This part keeps a spur gear on the end of a worm shaft in a rotary table, pressing it endwise against a sleeve by means of an M6 thread in the shaft's end. Taking the gear's outer face as datum, the shaft ends 0.5 mm below it and a fixed casing wall stands 7 mm above it. The gear has a 22 mm bore with a keyway open at that face, its corners 14.1 mm from the axis, and the key must not work out. Straight teeth give no end thrust; the shaft turns at up to 2,000 rpm in splashing oil, and 50 sets are built a year.

Height decides this washer. Only 7 mm lies between gear and wall, and an M6 cap screw's head alone takes 6. I therefore use a countersunk screw, flush in a disc 5.5 mm thick, which leaves 1.5 mm of running clearance. The countersink is 3.4 mm deep, so about 2.1 mm of plain hole remains under it.

The disc is turned from C45 at 34 mm diameter. That covers the keyway, which reaches 14.1 mm from the axis, and still leaves 2.9 mm of seat beyond it, so the key is shut in. Both faces are flat: since the shaft ends 0.5 mm below the gear, the screw's pull goes into the gear and not into the shaft's end.

CAD program (CadQuery, mm):

```python
"""Gear washer."""

import cadquery as cq

CLEARANCE = {3: 3.4, 4: 4.5, 5: 5.5, 6: 6.6, 8: 9, 10: 11, 12: 13.5, 16: 17.5}
GEAR_WASHER_D = 34
GEAR_WASHER_T = 5.5


washer = (
    cq.Workplane("XY")
    .circle(GEAR_WASHER_D / 2)
    .extrude(GEAR_WASHER_T)
    .faces(">Z")
    .workplane()
    .cskHole(CLEARANCE[6], 2 * 1.12 * 6, 90)
)

result = washer
```
